The left wing of a toy grasshopper, 30,000 a year, light and cheap. Positions are behind the front axle (x), left of the centreline (y) and above the front axle (z).

- It sticks to a tape pad, 8 × 10 mm and 1.5 mm thick, at x 35 to 43, from 4.5 to 14.5 mm down a 45 degree slope. The slope falls to the left from a ridge at z 27.8. The wing's length rises toward the ridge by 22 degrees as it runs back.
- It must pass over and outside a battery holder at x 82 to 149, which reaches y 16.2 and z 34.2 and has rounded upper edges. Its front wall, which the wing passes closest, is lower: it reaches z 32.2, and its upper corners are rounded to 8.5 mm.
- It must stay inside the rear wheel. The wheel's bosses reach in to y 29.5 and sweep a 22 mm radius about x 95, z −4.2.
- The tip may reach x 165.
- It should look like a wing from the side, and give way when a hand brushes it.

A light, springy sheet with a free outline is a job for card and a steel-rule die, which costs little at this volume. I use 0.4 mm yellow card.

The outline is a smooth closed curve about 122 mm long and 44 mm deep, which brings the tip to about x 150. A short flat root lies on the pad. From there the card is bent over a form, by 16.5 degrees at a 12 mm radius, so that it swings outward and passes the holder. A flat wing would run straight back from the slope and into it. The large radius keeps the card from creasing. The gap to the rounded corner of the holder's front wall is only about 1 mm, and a bend that springs back by 2 degrees closes it, so the first samples need checking there.

The lower edge is the other limit. It comes out to about y 27 beside the rear wheel, which leaves roughly 2 mm to the bosses. That is close for card, so the first samples need checking with the wheel turning.

The part in CadQuery (millimetres):

```python
"""Left wing. The root lies flat on Z = 0; from X = 0 the card bends up to clear the holder.

The part has its own axes: X runs back along the wing's root, 22 degrees up the slope, Y toward the ridge, and Z square out from the slope.
Its origin lies at x 37.5, y 1.1, z 28.9 on the toy.
"""

from math import cos, radians, sin
import cadquery as cq

CARD_T = 0.4
WING_BEND = 16.5
WING_BEND_R = 12.0
WING_OUTLINE = [(-6, -5), (2, -0.5), (13, -2), (41, -8.5), (72, -14.5), (100, -21), (109, -24.5), (112.5, -31.5), (108.5, -38), (93, -42.5),
                (68, -44), (47, -43.5), (28, -42.5), (13, -38), (0, -27.5), (-8.5, -17.5), (-9.5, -10.5)]


def wing_outline(plane, tilt=0.0):
    """The flat card, as it appears when tilted about the bend."""
    points = [(x * cos(radians(tilt)), y) for x, y in WING_OUTLINE]
    return cq.Workplane(plane).spline(points, periodic=True, makeWire=True)


half = WING_BEND / 2
bend = radians(WING_BEND)
outer_r = WING_BEND_R + CARD_T

card = (
    cq.Workplane("XZ")
    .moveTo(-20, 0)
    .lineTo(0, 0)
    .tangentArcPoint((outer_r * sin(bend), outer_r * (1 - cos(bend))), relative=False)
    .polarLine(115, WING_BEND)
    .polarLine(CARD_T, WING_BEND + 90)
    .polarLine(115, WING_BEND + 180)
    .tangentArcPoint((0, CARD_T), relative=False)
    .lineTo(-20, CARD_T)
    .close()
    .extrude(50)
)

# The outline, seen square to the middle of the bend
view = cq.Plane(
    origin=(0, 0, 0),
    xDir=(cos(radians(half)), 0, sin(radians(half))),
    normal=(-sin(radians(half)), 0, cos(radians(half))),
)
outline = wing_outline(view, half).extrude(30).union(wing_outline(view, half).extrude(-30))

result = card.intersect(outline)
```
